- Job: close an unused connector opening in the upright rear panel of a robot's connector box, until a customer needs it.
- Opening, which is the datum: 28 mm wide, 38 mm high, 3 mm corners.
- The panel has M4 threads on the opening's centreline, 28 mm above and below the middle.
- A second opening of the same kind lies 76 mm above or below and gets its own plate. Other connectors leave 40 mm free to each side of the middle.
- No load but a knock or a hose jet; slurry splash and sharp dust outside.
- 3,000 a year, two to a robot.

Nothing loads this plate, so it can be the simplest piece that covers the hole: 2 mm mild steel, laser-cut, tumbled and powder-coated against the splash.

It measures 42 × 68 mm. That overlaps the opening by 7 mm at the sides and 15 mm at top and bottom, a flat land for a bead of sealant. Two plates one above the other still have 8 mm between them.

Two 4.5 mm holes, 56 mm apart, take the M4 screws. The plate is symmetrical, so it fits either way up and either face out. The 3 mm corners leave no sharp point for a hand at the connectors.

CAD program (CadQuery, mm):

```python
"""Blanking plate."""

import cadquery as cq

CLEARANCE = {3: 3.4, 4: 4.5, 5: 5.5, 6: 6.6, 8: 9, 10: 11, 12: 13.5, 16: 17.5, 20: 22, 24: 25}

BLANK_T = 2
BLANK_HOLES = [(0, -28), (0, 28)]

result = (
    cq.Workplane("XY")
    .box(42, 68, BLANK_T, centered=(True, True, False))
    .edges("|Z")
    .fillet(3)
    .faces(">Z")
    .workplane(origin=(0, 0, BLANK_T))
    .pushPoints(BLANK_HOLES)
    .hole(CLEARANCE[4])
)
```
